Each track unit of a field robot is a pair of 6 mm side plates with wheels between them. At three points a long bolt passes through both plates and pulls the unit against the hull. Something must keep the plates apart there.

- Plates' inner faces: 142 mm apart, parallel.
- Bolt: M10, square to the plates, through an 11 mm hole in each.
- Clamping force: up to 25 kN, without denting the aluminium plates.
- The bolt must slide through freely when the track unit is fitted from outside.
- Mud and water reach it.
- 120 a year.

This is a strut in pure compression, so a plain length of tube does the job. I take 6061-T6 tube, 22 mm outside with a 5 mm wall, sawn to 142 mm and anodised against the wet.

The 12 mm bore leaves 1 mm all round the M10 bolt, so a long bolt finds its way through. It is also wider than the plates' 11 mm holes, so with the tube centred the whole end ring bears on metal. That ring has π/4 × (22² − 12²) = 267 mm², and 25 kN puts 94 MPa on both tube and plate, well under the alloy's yield of about 240 MPa.

The one thing to watch is the saw cut: the ends must be square and the lengths alike, because they set the gap between the plates.

The part in CadQuery (millimetres):

```python
"""Tie bar. Keeps a track's plates apart under a mounting bolt."""

import cadquery as cq

FRAME_W = 142
TIE_TUBE = (22, 5)

result = (
    cq.Workplane("XY", origin=(0, 0, -FRAME_W / 2))
    .circle(TIE_TUBE[0] / 2)
    .circle(TIE_TUBE[0] / 2 - TIE_TUBE[1])
    .extrude(FRAME_W)
)
```
